A milling machine's upright slide is driven by a ball screw, through a belt from a motor that lies back beside the bed. This part holds the screw's fixed bearings and the motor, and surrounds the belt. Datum: bed end face x = 0, bed at x > 0; y from the screw's axis; z from the bed's back.

- Bed face: y ±81, z 0 to 32; M5 threads at y ±45, z 12 and 24; 4 mm dowels at y ±32, z 18.
- Screw axis z 18, its end at x -41. Two 22 × 7 mm bearings, clamped from the bed side by a cap with M3 screws at y ±15.
- Motor face x = 0, axis y -114, z 23; spigot 18 mm; four M3 on a 20 mm square. It shifts 0.7 mm each way to tension the belt.
- Belt at x -32 to -21, reachable for service.
- A 12 × 7 mm scale at y 61.5, z 18 to 25 can reach x -5.
- Thrust 900 N, peak 1800 N.
- The head passes at z 88.
- 10 a year.

Bearings, motor and belt all refer to one face, so I make one block, 221 × 44 × 47 mm, milled from aluminium bar. Ten a year don't pay for a casting pattern.

A 17 mm web stands against the bed. The 22 mm bearing seat is bored from that same face, which keeps the screw square to it. It is 13.7 mm deep, so the 14 mm pair stands 0.3 mm proud and the cap clamps the rings. Behind it an 18 mm hole leaves a shoulder 3.3 mm thick: 1800 N/(π × 22 × 3.3) = 8 MPa.

The motor gets a 20 mm opening and 4.5 mm holes for its M3 screws, which gives 0.75 mm of shift each way. A 20 mm pocket, 14 mm deep, clears the scale.

The belt room is open at the far end and closed by a lid on four M3 threads. Its 6.5 mm corners let a 12 mm cutter reach the full 30 mm depth.

The part in CadQuery (millimetres):

```python
"""Z belt housing."""

import cadquery as cq

PITCH = {3: 0.5, 4: 0.7, 5: 0.8, 6: 1, 8: 1.25, 10: 1.5}
CLEAR = {3: 3.4, 4: 4.5, 5: 5.5, 6: 6.6, 8: 9, 10: 11}
SINK = {3: 6, 4: 8, 5: 9.5, 6: 11, 8: 14, 10: 18}
LEAD_IN = 0.4
DOWEL = 4
CAP_GAP = 0.3  # a bearing cap stands off its housing, so that it clamps the outer rings
TRAVEL = 160
CARRIAGE = 152
BED_END = 10
OVERRUN = 6
SCREW_Z = 18
SENSOR_Y = 61.5
READER_L = 30
SCALE_POCKET_D = 20
BOX_L = 47
BOX_Y = (-82, 139)
BOX_Z = (1, 45)
BOX_WALL = 17
LID_SCREWS = [(y, z) for y in (-76, 133) for z in (7, 39)]
END_SCREWS = [(y, z) for y in (-45, 45) for z in (12, 24)]
END_SCREW_SEAT, END_PINS = 12, (-32, 32)
CAP_SCREWS = (-15, 15)
SERVO_Y = 114
SERVO_Z = 23
SERVO_HOLES = [(a, b) for a in (-10, 10) for b in (-10, 10)]
SERVO_SEAT, SERVO_HOLE_D = 20, 4.5  # the servo shifts 0.75 each way to tension its belt
STRIP_SCREW = 7
STRIP_SCREW_Z = 10


def block(x, y, z, r):
    """A block between the given limits, its edges along X rounded."""
    return (
        cq.Workplane("XY")
        .box(x[1] - x[0], y[1] - y[0], z[1] - z[0], centered=False)
        .translate((x[0], y[0], z[0]))
        .edges("|X")
        .fillet(r)
    )


def rods(plane, points, d, length):
    """Rods along the plane's normal, or against it if the length is negative."""
    return cq.Workplane(plane).pushPoints(points).circle(d / 2).extrude(length)


def blind_thread(plane, points, m, depth):
    run_out = 3 * PITCH[m] if depth > 0 else -3 * PITCH[m]
    return rods(plane, points, m, depth).union(rods(plane, points, m - PITCH[m], depth + run_out))


# The scale covers the whole reading head from buffer to buffer.
SCALE_LENGTH = TRAVEL + READER_L + 2 * OVERRUN

outside = cq.Plane.named("YZ")
inside = cq.Plane.named("YZ", origin=(-BOX_WALL, 0, 0))
lid_face = cq.Plane.named("YZ", origin=(-BOX_L, 0, 0))
strip_face = cq.Plane.named("XZ", origin=(0, BOX_Y[0], 0))

housing = block((-BOX_L, 0), BOX_Y, BOX_Z, 2).cut(
    block(
        (-BOX_L, -BOX_WALL),
        (BOX_Y[0] + 11, BOX_Y[1] - 10),
        (BOX_Z[0] + 3, BOX_Z[1] - 3),
        6.5,
    )
)

# Bearing seat and its cap
housing = (
    housing.cut(rods(outside, [(0, SCREW_Z)], 22, -(14 - CAP_GAP)))
    .cut(
        cq.Workplane(
            obj=cq.Solid.makeCone(
                22 / 2 + LEAD_IN, 22 / 2, LEAD_IN, cq.Vector(0, 0, SCREW_Z), cq.Vector(-1, 0, 0)
            )
        )
    )
    .cut(rods(outside, [(0, SCREW_Z)], 18, -BOX_WALL))
    .cut(blind_thread(outside, [(y, SCREW_Z) for y in CAP_SCREWS], 3, -10))
)

# Servo
housing = housing.cut(rods(outside, [(SERVO_Y, SERVO_Z)], SERVO_SEAT, -BOX_WALL)).cut(
    rods(outside, [(SERVO_Y + a, SERVO_Z + b) for a, b in SERVO_HOLES], SERVO_HOLE_D, -BOX_WALL)
)

# End screws and pins
housing = (
    housing.cut(rods(inside, END_SCREWS, CLEAR[5], BOX_WALL))
    .cut(rods(inside, END_SCREWS, SINK[5], BOX_WALL - END_SCREW_SEAT))
    .cut(rods(outside, [(y, SCREW_Z) for y in END_PINS], DOWEL, -BOX_WALL))
)

# Lid and strip screws
housing = housing.cut(blind_thread(lid_face, LID_SCREWS, 3, 7)).cut(
    blind_thread(strip_face, [(-STRIP_SCREW, STRIP_SCREW_Z)], 3, -7)
)

housing = housing.mirror("XZ")

# Room beyond the bed's end for the scale, so that the glass is never the stop.
housing = housing.cut(
    rods(
        outside,
        [(SENSOR_Y, SCREW_Z)],
        SCALE_POCKET_D,
        -((SCALE_LENGTH - CARRIAGE) / 2 - BED_END - 1),
    )
)

result = housing
```
